Each slot of this 400 V servo motor holds the sides of two neighbouring coils, often of different phases. A separator on each coil side keeps them apart.
- Measure from a tooth's axis: the slot's middle plane lies at 15 degrees to it, through the motor's axis.
- Heights run along the tooth's axis, from the motor's axis. The coil fills 55.5 to 69.9. At its tightest it leaves about 0.6 mm to the middle plane.
- Behind the coil, a slot liner's surface lies at 70.25. The liner stops 0.5 mm short of the joint between two stator segments, and that bare joint must be covered.
- The core is 50 mm long. Coil ends reach 13.5 mm past it, curving away from the neighbour from 3 mm on.
- Pushed in sideways after winding, then varnished.
- Class F, 155 °C. 240,000 a year.

What fits in 0.6 mm and stands class F is a film. I use 0.25 mm PPSU, hot formed to an L and trimmed. It lies 0.05 mm from the middle plane, so about 0.3 mm stays free beside the wire, and each slot ends up with two films between its coils.

The long leg runs from 53.3 to 70.25 mm, past the coil at both edges. The foot turns back 7 mm between coil and liner. The gap there is 0.35 mm, enough for the film, and the foot covers the bare segment joint and laps the liner by more than 6 mm. It also stops the separator sliding towards the rotor.

At 72 mm the film stands 11 mm past the core at each end. There the outer turns have already curved almost 4 mm away from the neighbour. The bend has a 1 mm outside radius, which the film takes without a sharp crease.

The part in OpenSCAD (millimetres):

```openscad
// Phase separator. Covers a coil's side out to its ends; its foot laps the liner, and shuts off the joint between two segments.

$fn = 96;

TEETH = 12;
YOKE_Y = 70.5;
SLOT_CORNER = 1;
LINER_T = 0.25;
SEPARATOR_L = 72;
SEPARATOR_END_Y = 53.3;
SEPARATOR_FOOT = 7;
SEPARATOR_GAP = 0.05;  // two lie back to back in each slot

lean = 180 / TEETH;  // the slot's middle, from the y axis

function slot_middle(y) = [y * tan(lean) - SEPARATOR_GAP, y];

function arc(centre, r, from, to) =
    let (steps = ceil($fn * (to - from) / 360))
    [for (i = [0 : steps])
        let (a = from + (to - from) * i / steps)
        centre + r * [cos(a), sin(a)]];

function reverse(points) = [for (i = [len(points) - 1 : -1 : 0]) points[i]];

// The separator's outside: up the slot's middle, and back along the liner.
// A depth moves the path into the film.
function separator_path(depth = 0) =
    let (
        end = slot_middle(SEPARATOR_END_Y),
        corner = slot_middle(YOKE_Y - LINER_T),
        centre = corner - SLOT_CORNER * [1 / tan((90 - lean) / 2), 1]
    )
    concat(
        [end - depth * [cos(lean), -sin(lean)]],
        arc(centre, SLOT_CORNER - depth, -lean, 90),
        [corner - [SEPARATOR_FOOT, depth]]
    );

module film() {
    linear_extrude(height = SEPARATOR_L, center = true)
        polygon(concat(separator_path(), reverse(separator_path(LINER_T))));
}

film();
```
